Housing for a welding robot's last two joints. Datum: where the pitch axis (y, left) crosses the tool axis (x, forward).

- Fork: inner sides at y −46 and 72; beams end 57 from the pitch axis.
- Right: the pitch reducer's 48 mm output ends at y −42.5, with six M5 threads on a 28 circle; 43 N m peak. A 3 mm pin, 19 ahead of the pitch axis, clocks the body on it. A 4 mm pin through the fork's right beam, 43 ahead of that axis, zeroes the joint.
- Left: a gear carrier with a 40 spigot bears at y 70, four M4 screws on a 50 circle.
- A pinion runs along x at y 52, in bearings of 22 outside (x 24 to 30) and 28 (x 88 to 96).
- It drives an 89 mm gear on the tool axis, x 100 to 110, whose 50 mm sleeve runs in a 62 × 5 seal behind it.
- A nose closes the front at x 128, M4 screws on a 103 circle. It carries the gear on a loose 91.7 mm spigot; two M4 jack screws at x 122 push it towards the pinion to set the mesh.
- A 20 mm cable enters between the fork's sides and leaves through the sleeve.

Gears run in grease. Each kilogram here costs the shoulder 12.6 N m. 300 a year.

Weight counts most here and the inside is all rooms and passages, so the body is sand-cast A356 with cores, heat-treated to T6 and milled from three sides. As drawn, the flat sides of the cheeks and of the round front have no draft, so the pattern would tear the sand. Before it is made they need 1.5°, narrowing away from a parting at z 0; that takes off 1.5 mm at most, and the machined faces still clean up.

Two cheeks reach back to the pitch axis, from y −44 to −26 and from 28 to 70. They clear the fork by 2 mm each side and leave 54 mm between them for the cable. The round front, 114 across, begins at x 78, well beyond the beams' ends.

The reducer's screws go in from the inside. A driver reaches them through a 38 mm way in the left cheek, which also holds the 40 mm gear chamber; a sealing cap then shuts that way.

The gear's room is 92 mm wide, so 11 mm of wall remains for the nose's M4 threads. A 36 mm lobe carries the pinion, with 4 mm round its larger bearing. The pinion's bearing seats and the seat of the gear's rear seal are bored from the front.

The model, in build123d:

```python
"""Wrist body."""

import math
from functools import cache
from typing import NamedTuple
from build123d import *

FORE_LENGTH = 680  # the fork's own datum lies so far behind the pitch axis, J5
HAND = 140  # J5 to the tool face
FLOOR = Location()
STOCK = 3  # left on cast faces that are machined
PRINT = 25  # how far a core runs on past the casting
LEAD_IN = 0.5  # chamfer of seats and spigots
PITCH = {3: 0.5, 4: 0.7, 5: 0.8, 6: 1, 8: 1.25, 10: 1.5, 12: 1.75, 14: 2}
ZERO_PIN = 4
CLEARANCE = {3: 3.4, 4: 4.5, 5: 5.5, 6: 6.6, 8: 9, 10: 11, 14: 15.5}
COUNTERBORE = {3: 6, 4: 8, 5: 10, 6: 11, 8: 15, 10: 18, 14: 24}
ADD = Mode.ADD
CUT = Mode.SUBTRACT


def spot(axis, level, p=(0, 0)):
    return Vector({"X": (level, p[0], p[1]), "Y": (p[0], level, p[1]), "Z": (p[0], p[1], level)}[axis])


def plane(axis, level):
    return {"X": Plane.YZ.offset(level), "Y": Plane.XZ.offset(-level), "Z": Plane.XY.offset(level)}[axis]


def seat(axis, level, way=1, p=(0, 0), turn=0):
    """Where a piece stands whose own z points that way along the axis."""
    return Plane(spot(axis, level, p), spot(axis, 0, (1, 0)), spot(axis, way)).location * Rot(0, 0, turn)


def across(axis, v):
    """A point's level on the axis, and its two coordinates across it."""
    x, y, z = (round(c, 3) for c in v)
    return {"X": (x, (y, z)), "Y": (y, (x, z)), "Z": (z, (x, y))}[axis]


def polar(r, angle, centre=(0, 0)):
    return centre[0] + r * math.cos(math.radians(angle)), centre[1] + r * math.sin(math.radians(angle))


def bolt_circle(d, count, start=0, centre=(0, 0)):
    return tuple(polar(d / 2, start + k * 360 / count, centre) for k in range(count))


def oblong(u0, u1, v0, v1, r=0):
    return [(u0, v0, r), (u1, v0, r), (u1, v1, r), (u0, v1, r)]


def round_end(centre, r, before, after):
    """Corners that carry an outline anticlockwise round a circle, tangent to the corners before and after it."""
    def touch(p, side):
        du, dv = p[0] - centre[0], p[1] - centre[1]
        return math.degrees(math.atan2(dv, du) + side * math.acos(r / math.hypot(du, dv)))
    first = touch(before, 1)
    step = (touch(after, -1) - first) % 360 / 3
    return [(*polar(r / math.cos(math.radians(step / 2)), first + (k + 0.5) * step, centre), r) for k in range(3)]


def bends(corners):
    """Each corner with its radius, the headings into and out of it, and the angle that it turns to the left."""
    points = [Vector(c[0], c[1]) for c in corners]
    for k, p in enumerate(points):
        a, b = (p - points[k - 1]).normalized(), (points[(k + 1) % len(points)] - p).normalized()
        yield p, corners[k][2] if len(corners[k]) > 2 else 0, a, b, math.atan2(a.cross(b).Z, a.dot(b))


def inset(corners, t, least=1):
    """The outline moved inward by t; no round corner ends up tighter than least."""
    hand, out = math.copysign(1, sum(b[4] for b in bends(corners))), []
    for p, r, a, b, turn in bends(corners):
        q = p + Vector(-(a + b).Y, (a + b).X) * (hand * t / (1 + a.dot(b)))
        out.append((q.X, q.Y, r and max(r - t * hand * math.copysign(1, turn), least)))
    return out


def strokes(corners):
    """The outline as lines (start, end) and arcs (start, middle, end)."""
    arcs = []
    for p, r, a, b, turn in bends(corners):
        reach = r * math.tan(abs(turn) / 2)
        arcs.append([p - a * reach, p + (b - a).normalized() * (r / math.cos(turn / 2) - r) if r else p, p + b * reach])
    out = []
    for this, following in zip(arcs, arcs[1:] + arcs[:1]):
        if (following[0] - this[2]).length < 1e-4:
            this[2] = following[0]
        out += [tuple(this)] * ((this[2] - this[0]).length > 1e-4) + [(this[2], following[0])] * (this[2] is not following[0])
    return out


def outline_face(corners):
    return Face(Wire([Edge.make_line(*s) if len(s) == 2 else Edge.make_three_point_arc(*s) for s in strokes(corners)]))


def sketch(axis, level, corners):
    return plane(axis, level) * outline_face(corners)


def prism(axis, corners, a, b, draft=0, mode=ADD, edge=0):
    """An outline extruded from level a to level b; with draft it narrows on the way, and edge rounds its far end."""
    along = spot(axis, b - a).normalized()
    if edge:
        with BuildPart(mode=Mode.PRIVATE) as p:
            prism(axis, corners, a, b, draft)
            fillet(p.faces().sort_by(Axis((0, 0, 0), along))[-1].edges(), edge)
        return add(p.part, mode=mode)
    if draft:
        top = inset(corners, abs(b - a) * math.tan(math.radians(draft)))
        return loft([sketch(axis, a, corners), sketch(axis, b, top)], ruled=True, mode=mode)
    return extrude(sketch(axis, a, corners), abs(b - a), dir=along, mode=mode)


def turned(axis, profile, centre=(0, 0), mode=ADD):
    """A profile of (diameter, level) or (diameter, level, radius) revolved about the axis."""
    corners = [(c[0] / 2, *c[1:]) for c, following in zip(profile, profile[1:] + profile[:1]) if math.dist(c[:2], following[:2]) > 1e-6]
    origin, outward, along = spot(axis, 0, centre), spot(axis, 0, (1, 0)), spot(axis, 1)
    return revolve(Plane(origin, outward, outward.cross(along)) * outline_face(corners), Axis(origin, along), mode=mode)


def barrel(axis, d, a, b, centre=(0, 0), draft=0, bore=0, mode=ADD):
    end = d - 2 * abs(b - a) * math.tan(math.radians(draft))
    return turned(axis, [(bore, a), (d, a), (end, b), (bore, b)], centre, mode)


def block(x0, x1, y0, y1, z0, z1, r=0, mode=ADD):
    return prism("Z", oblong(x0, x1, y0, y1, r), z0, z1, mode=mode)


def blend(builder, r, where=lambda edge: True):
    """Rounds the corners in which the last feature met the rest."""
    fillet([e for e in builder.edges(Select.NEW) if where(e)], r)


class Seat(NamedTuple):
    """A bored seat, from the level of its mouth to that of its floor."""
    axis: str
    d: float
    mouth: float
    floor: float
    centre: tuple = (0, 0)
    edge: float = LEAD_IN


def bore(*seats):
    for s in seats:
        lead = math.copysign(s.edge, s.floor - s.mouth)
        turned(s.axis, [(0, s.mouth), (s.d + 2 * s.edge, s.mouth), (s.d, s.mouth + lead), (s.d, s.floor), (0, s.floor)], s.centre, CUT)


class Holes(NamedTuple):
    """Holes from a level, that way along the axis. kind: drill, flat (a counterbore), ream, or tap (to the depth of thread)."""
    axis: str
    points: list
    level: float
    way: int
    d: float
    depth: float
    kind: str = "drill"
    thread: float = 0
    pitch: float = 0

    @property
    def drill(self):
        return round(self.d - self.pitch + 0.01, 1) if self.kind == "tap" else self.d - 0.2 if self.kind == "ream" else self.d

    def threads(self):
        return [{"male": False, "d": self.d, "pitch": self.pitch, "from": list(spot(self.axis, self.level, p)),
                 "to": list(spot(self.axis, self.level + self.way * self.thread, p))} for p in self.points]


def tapped(axis, points, level, way, size, thread, pitch=None, depth=None):
    pitch = pitch or PITCH[size]
    return Holes(axis, points, level, way, size, depth or thread + 2 * pitch, "tap", thread, pitch)


def reamed(axis, points, level, way, d, depth):
    return Holes(axis, points, level, way, d, depth + 1, "ream", depth)


def drill(*groups):
    for h in groups:
        point = 0 if h.kind == "flat" else h.drill / 2 / math.tan(math.radians(59))
        sized = [(h.d, 0), (h.d, h.thread), (h.drill, h.thread)] if h.thread else [(h.d, 0)]
        tool = turned("Z", [(0, 0), *sized, (h.drill, h.depth), (0, h.depth + point)], mode=Mode.PRIVATE)
        add([seat(h.axis, h.level, h.way, p) * tool for p in h.points], mode=CUT)


class Bolts(NamedTuple):
    """A set of screws: their heads bear at one level, and the tapped piece begins at another."""
    axis: str
    points: list
    head: float
    face: float
    size: int
    length: int
    kind: str = "ISO4762"

    @property
    def way(self):
        return 1 if self.face > self.head else -1

    def clear(self, above=0):
        return Holes(self.axis, self.points, self.head - self.way * above, self.way, CLEARANCE[self.size], abs(self.face - self.head) + above + 0.5)

    def sunk(self, depth):
        return Holes(self.axis, self.points, self.head - self.way * depth, self.way, COUNTERBORE[self.size], depth, "flat")

    def tap(self):
        thread = math.ceil(self.length - abs(self.face - self.head) + 1.5 * PITCH[self.size])
        return tapped(self.axis, self.points, self.face, self.way, self.size, thread)

    def through(self, wall):
        return tapped(self.axis, self.points, self.face, self.way, self.size, wall + 2 * PITCH[self.size])

    def moved(self, place):
        """The same screws as seen from the link in which their piece stands at that place."""
        at = lambda level, p=(0, 0): (place * Pos(spot(self.axis, level, p))).position
        axis = max("XYZ", key=lambda a: abs(across(a, at(1) - at(0))[0]))
        return self._replace(axis=axis, points=[across(axis, at(0, p))[1] for p in self.points], head=across(axis, at(self.head))[0], face=across(axis, at(self.face))[0])

    def places(self):
        return [seat(self.axis, self.head, -self.way, p) for p in self.points]


class Reducer(NamedTuple):
    """A reducer with its own output bearing. The output face lies at z = 0, the input comes from above."""
    output: float
    body: float
    flange: float
    levels: tuple  # case begins, flange begins, flange ends, case ends
    case_bolts: Bolts
    output_bolts: Bolts
    centre: float
    dowel: tuple  # a diamond pin clocks the link on the output face: diameter, place
    length: float = 0  # of a cycloidal reducer, over the shroud of its spur gears
    stack: float = 0  # from its output face to its motor's face

    @property
    def shroud(self):
        return 0.7 * self.output


def dowel_hole(r, place=FLOOR):
    """The hole for a reducer's dowel in the link, in which the reducer stands at that place."""
    d, at = r.dowel
    pin = Bolts("Z", [at], 1, 0, d, 0).moved(place)
    return reamed(pin.axis, pin.points, pin.face, pin.way, d, d + 1)


SMALL_WASHER = (5.3, 9, 1)
WAVE17 = Reducer(48, 62, 80, (4, 23.5, 30.5, 33.5), Bolts("Z", bolt_circle(71, 8, 22.5), 30.5, 23.5, 4, 16), Bolts("Z", bolt_circle(28, 6, 30), -14.5 - SMALL_WASHER[2], 0, 5, 25), 12, (3, (19, 0)))
B6900 = (10, 22, 6)
B6001 = (12, 28, 8)
REAR_SEAL = (50, 62, 5)
CHAMBER_CAP = (0, 40, 7)
J5_AXIS = (FORE_LENGTH, 0)
RIGHT_PAD = -66
J5_ZERO_RADIUS = 43  # from the pitch axis to the pin that zeroes the joint through the fork's right beam
J5 = seat("Y", RIGHT_PAD + WAVE17.levels[1], -1, J5_AXIS)
WRIST_D, WRIST_BACK, WRIST_FRONT = 114, 78, 128
MODULE, PINION_TEETH, GEAR_TEETH = 1, 17, 87
PINION_AXIS = (MODULE * (PINION_TEETH + GEAR_TEETH) / 2, 0)
LOBE = 36
RIGHT_CHEEK, LEFT_CHEEK = (-44, -26), (28, 70)
RIGHT_HUB, LEFT_HUB = 62, 72
GEAR_ROOM = Seat("X", 92, WRIST_FRONT, 96)
REAR_SEAL_SEAT = Seat("X", REAR_SEAL[1], GEAR_ROOM.floor, GEAR_ROOM.floor - REAR_SEAL[2] - 0.5)
SLEEVE_BORE = Seat("X", 52, REAR_SEAL_SEAT.floor, WRIST_BACK - 1)
PINION_SEAT = Seat("X", B6001[1], WRIST_FRONT, GEAR_ROOM.floor - B6001[2], PINION_AXIS, 0)
PINION_BORE = reamed("X", [PINION_AXIS], WRIST_FRONT, -1, B6900[1], WRIST_FRONT - 12)
CHAMBER = Seat("Y", CHAMBER_CAP[1], LEFT_CHEEK[1], LEFT_CHEEK[0] + 2)
CHAMBER_WAY = Seat("Y", 38, CHAMBER.floor, RIGHT_CHEEK[1] - 2, edge=0)
J5_OUTPUT = Pos(-FORE_LENGTH, 0, 0) * J5
J5_OUTPUT_BOLTS = WAVE17.output_bolts.moved(J5_OUTPUT)
J5_SPIGOT = Seat("Y", WAVE17.output, RIGHT_CHEEK[0], J5_OUTPUT_BOLTS.face)
J5_DOWEL = dowel_hole(WAVE17, J5_OUTPUT)
WRIST_ZERO = reamed("Y", [(J5_ZERO_RADIUS, 0)], RIGHT_CHEEK[0] + 1, 1, ZERO_PIN, 8)
CARRIER_BOLTS = Bolts("Y", bolt_circle(50, 4, 45), 84.5, LEFT_CHEEK[1], 4, 25)
NOSE_FRONT = HAND - 6
NOSE_CIRCLE, NOSE_SCALLOP = 103, (8, 3)  # the screws' heads stand in open scallops: width, depth
NOSE_ANGLES = range(30, 360, 30)  # the lobe takes the twelfth place
NOSE_BOLTS = Bolts("X", [polar(NOSE_CIRCLE / 2, a) for a in NOSE_ANGLES], NOSE_FRONT - NOSE_SCALLOP[1], WRIST_FRONT, 4, 12)
JACKS = [Rot(a, 0, 0) * seat("Y", 0, 1, (122, 0)) for a in (165, 195)]
JACK_SCREW = (4, 10)
JACK_HOLE = tapped("Z", [(0, 0)], WRIST_D / 2, -1, JACK_SCREW[0], 12.5)
PINION_KEEPERS = Bolts("X", [polar(17.2, a, PINION_AXIS) for a in (139, 221)], GEAR_ROOM.floor + 0.8, GEAR_ROOM.floor, 4, 8, "ISO7380")
GREASE_PORTS = [seat("X", -LEFT_HUB / 2, -1, (47, 0)), Rot(-60, 0, 0) * seat("Y", WRIST_D / 2, 1, (105, 0))]
PORT_PLUG = (6, 8)
PORT_HOLES = [tapped("Z", [(0, 0)], 0, -1, PORT_PLUG[0], 10, depth=wall + 1) for wall in ((LEFT_HUB - CHAMBER.d) / 2, (WRIST_D - GEAR_ROOM.d) / 2)]
WRIST_FRONT_HOLES = [PINION_BORE, NOSE_BOLTS.tap(), PINION_KEEPERS.tap()]


def cheek_outline(hub, half):
    corners = [(WRIST_BACK + 10, half), (WRIST_BACK + 10, -half)]
    return [*round_end((0, 0), hub / 2, corners[0], corners[1]), corners[1], corners[0]]


@cache
def wrist_skin():
    with BuildPart() as p:
        turned("X", [(0, WRIST_BACK), (WRIST_D, WRIST_BACK, 8), (WRIST_D, WRIST_FRONT + STOCK), (0, WRIST_FRONT + STOCK)])
        prism("Y", cheek_outline(RIGHT_HUB, 24), RIGHT_CHEEK[0] + 1, RIGHT_CHEEK[1])
        blend(p, 3)
        prism("Y", cheek_outline(LEFT_HUB - 2, 24), LEFT_CHEEK[0], 44)
        blend(p, 3)
        barrel("X", LOBE, 20, WRIST_FRONT + STOCK, PINION_AXIS)
        blend(p, 3)
        barrel("Y", LEFT_HUB, LEFT_CHEEK[0], LEFT_CHEEK[1] + STOCK - 1)
        barrel("Y", RIGHT_HUB - 4, RIGHT_CHEEK[0] + 2, RIGHT_CHEEK[0] - STOCK + 1)
    return p.part


@cache
def wrist_cores():
    with BuildPart() as room:
        turned("X", [(0, WRIST_BACK - PRINT), (SLEEVE_BORE.d - 6, WRIST_BACK - PRINT), (SLEEVE_BORE.d - 6, GEAR_ROOM.floor + STOCK), (GEAR_ROOM.d - 6, GEAR_ROOM.floor + STOCK),
                     (GEAR_ROOM.d - 6, WRIST_FRONT + PRINT), (0, WRIST_FRONT + PRINT)])
    with BuildPart() as chamber:
        barrel("Y", CHAMBER_WAY.d - 6, LEFT_CHEEK[0] - 15, LEFT_CHEEK[1] + PRINT)
        barrel("X", PINION_BORE.d - 5, 0, WRIST_FRONT + PRINT, PINION_AXIS)
        block(GEAR_ROOM.floor + STOCK, WRIST_FRONT + PRINT, 40, PINION_AXIS[0], -8, 8)
    return [room.part, chamber.part]


with BuildPart() as p:
    add(wrist_skin())
    add(wrist_cores(), mode=CUT)
    block(WRIST_FRONT, WRIST_FRONT + 10, -80, 80, -80, 80, mode=CUT)
    barrel("Y", RIGHT_HUB, RIGHT_CHEEK[0], RIGHT_CHEEK[0] - 10, mode=CUT)
    barrel("Y", LEFT_HUB + 2, LEFT_CHEEK[1], LEFT_CHEEK[1] + 10, mode=CUT)
    bore(GEAR_ROOM, REAR_SEAL_SEAT, SLEEVE_BORE, PINION_SEAT, CHAMBER, CHAMBER_WAY, J5_SPIGOT)
    drill(*WRIST_FRONT_HOLES, CARRIER_BOLTS.tap(), J5_OUTPUT_BOLTS.clear(), J5_DOWEL, WRIST_ZERO)
    with Locations(*JACKS):
        drill(JACK_HOLE)
    for place, hole in zip(GREASE_PORTS, PORT_HOLES):
        with Locations(place):
            drill(hole)

result = p.part
```
